A disc brake pad needs a backing that carries its friction lining and slides in the caliper's carrier. Take the piston axis as datum, with x along the pad and y toward the axle.
- Carrier seats: end walls at x ±65.4, open from y -2 to 11.5. Spring clips 0.4 mm thick line them and press the pad toward -y.
- Lining: moulded on, 90 mm long; it drags with up to 5 kN along x and must not shear off.
- Piston: 38 mm across, pushes on the back with up to 18.1 kN through a 0.5 mm shim. Its face has crossed slots, 6 mm wide and 3 mm deep, along x and y. The pad must keep it from turning.
- Bridge above the pad: stay within 136 mm of the axle, which is at y 116.
- Hot, wet and salty; 400,000 a year.

The plate is stamped from 5 mm S355 steel, which suits 400,000 flat pieces a year, then tumbled and phosphated so that the lining's adhesive holds.

Its ears end at x ±64.6, 0.4 mm short of the clips, so the pad slides freely. Their lower edge rests on the clip at y -1.6. Between its rounded corners an ear's end has 6.7 x 5 mm of flat, so 5 kN presses on it with about 150 MPa while its full thickness bears on the seat, well below yield.

Two 16 mm holes let the lining flow into the plate and lock there, in addition to the glue. A 5 mm peg, pushed out of the plate at y 8.5, passes the shim and enters the piston's slot by 2 mm. It stands 2.5 mm high, half the plate's thickness, so it stays joined to the sheet and needs no separate pin.

CAD program (FreeCAD, mm):

```python
"""Pad plate."""

import FreeCAD as App
import Part
from FreeCAD import Vector

PLATE_T = 5
PEG_Y, PEG_D, PEG_H = 8.5, 5, 2.5  # keeps the piston from turning
SPIGOTS, SPIGOT_HOLE = [(-28, 3.5), (28, 3.5)], 16  # the lining fills these holes of the plate
PLATE_HALF = [(0, -21.5, 130), (43, -11.5, 8), (50, -1.6, 2.5), (64.6, -1.6, 2.5), (64.6, 10.1, 2.5), (46, 10.1, 2.5), (40, 28, 5), (0, 18.5, 97)]


def both_sides(half):
    return half + [(-x, *rest) for x, *rest in reversed(half) if x]


def rounded_plate(points, thickness):
    """A polygonal plate; the third number of a point rounds that corner."""
    corners = [Vector(x, y, 0) for x, y, radius in points]
    outline = Part.makePolygon(corners + corners[:1])
    body = Part.Face(outline).extrude(Vector(0, 0, thickness))
    for x, y, radius in points:
        corner = Vector(x, y, thickness / 2)
        edge = min(body.Edges, key=lambda e: e.CenterOfMass.distanceToPoint(corner))
        body = body.makeFillet(radius, [edge])
    return body


plate = rounded_plate(both_sides(PLATE_HALF), PLATE_T)
for x, y in SPIGOTS:
    plate = plate.cut(Part.makeCylinder(SPIGOT_HOLE / 2, PLATE_T + 2, Vector(x, y, -1)))

peg = Part.makeCylinder(PEG_D / 2, PEG_H, Vector(0, PEG_Y, 0))
plate = plate.fuse(peg.translated(Vector(0, 0, PLATE_T))).cut(peg)

result = plate
Part.show(result)
```
